- Closes the lower end of a tripod's base tube and anchors its three braces.
- Datum: the tube's axis, at the height of the brace pivots, 86 mm above the floor.
- The tube is 28 mm outside and comes from above. It pushes down with up to 450 N.
- Braces are 3 mm thick and 15 mm wide, one every 120 degrees. Each turns on a 5 mm rivet, 39 mm from the axis and square to the brace.
- They swing between 6 and 84 degrees above horizontal as the legs fold.
- Worst pull on one brace: 700 N, outward and 21 degrees upward.
- Water must not collect in the tube.
- Quantity: 3,000 a year, for damp floors and rough handling.

Three forks round a cup make a compact zinc die casting, powder coated black.

Each fork is 10 mm wide with a 3.6 mm slot, so a 3 mm brace swings freely between cheeks of 3.2 mm. A pull of 700 N on a 5 mm rivet presses the two cheeks with 700 / (2 × 3.2 × 5) = 22 MPa. The slots are open above and below, which gives the braces their swing and lets the die part without side cores there.

The cup is 37 mm across, with walls of about 4.4 mm. Its socket is bored 25 mm deep, so the bonded tube is held square, and a 4 mm cross pin backs up the bond. The tube stands on a ledge, which takes the 450 N directly. Inside the ledge a 16 mm hole drains the tube.

The model, in CadQuery:

```python
"""Bottom collar."""

import cadquery as cq
from math import radians, tan

BASE_D = 28
PIVOT_R = 39
BAR_W = 15
PIVOT_HOLE = 5.2
LEG_ANGLES = (270, 30, 150)
CUP_D, CUP_TOP, CUP_SEAT, CUP_BOTTOM, CUP_PIN_Z, FORK_W, FORK_GAP = 37, 15, -10, -14, 3, 10, 3.6
PIN_D = 4
BOND = 0.12
DRAFT = 1
CORE_DRAFT = 2
LEAD_IN = 0.5

r, tip = CUP_D / 2, PIVOT_R + BAR_W / 2 + 0.5

side_profile = (
    cq.Sketch()
    .polygon([
        (BASE_D / 2, CUP_BOTTOM + 0.5),
        (tip - 0.15, -7),
        (tip, 0),
        (tip - 0.15, 7.5),
        (BASE_D / 2, CUP_TOP - 2),
        (BASE_D / 2, CUP_BOTTOM + 0.5),
    ])
    .vertices("not (<X or >X)")
    .fillet(6)
)
side = cq.Workplane("XZ", origin=(0, FORK_W, 0)).placeSketch(side_profile).extrude(2 * FORK_W)

fork = (
    cq.Workplane("XY")
    .polyline([
        (0, -FORK_W / 2),
        (2 * tip, -FORK_W / 2),
        (2 * tip, -FORK_GAP / 2),
        (r + 1, -FORK_GAP / 2),
        (r + 1, FORK_GAP / 2),
        (2 * tip, FORK_GAP / 2),
        (2 * tip, FORK_W / 2),
        (0, FORK_W / 2),
    ])
    .close()
    .extrude(CUP_TOP, taper=1.6)
    .mirror("XY", union=True)
    .intersect(side)
)
pivot_hole = (
    cq.Workplane("XZ", origin=(PIVOT_R, FORK_W, 0))
    .circle(PIVOT_HOLE / 2)
    .extrude(2 * FORK_W)
)
fork = fork.cut(pivot_hole)

cup = (
    cq.Workplane("XZ")
    .polyline([
        (0, CUP_BOTTOM),
        (r + CUP_BOTTOM * tan(radians(7)), CUP_BOTTOM),
        (r, 0),
        (r - CUP_TOP * tan(radians(DRAFT)), CUP_TOP),
        (0, CUP_TOP),
    ])
    .close()
    .revolve(360, (0, 0, 0), (0, 1, 0))
    .faces("<Z or >Z").edges().fillet(1)
)
for angle in LEG_ANGLES:
    cup = cup.union(fork.rotate((0, 0, 0), (0, 0, 1), angle))

# The bored seat for the tube, with a lead-in at the top.
seat_r = (BASE_D + BOND) / 2
seat = (
    cq.Workplane("XZ")
    .polyline([
        (0, CUP_TOP),
        (seat_r + LEAD_IN, CUP_TOP),
        (seat_r, CUP_TOP - LEAD_IN),
        (seat_r, CUP_SEAT),
        (8, CUP_SEAT),  # drain
        (8 - (CUP_SEAT - CUP_BOTTOM) * tan(radians(CORE_DRAFT)), CUP_BOTTOM),
        (0, CUP_BOTTOM),
    ])
    .close()
    .revolve(360, (0, 0, 0), (0, 1, 0))
)
pin = cq.Workplane("YZ", origin=(-CUP_D, 0, CUP_PIN_Z)).circle(PIN_D / 2).extrude(2 * CUP_D)

result = cup.cut(seat).cut(pin)
```
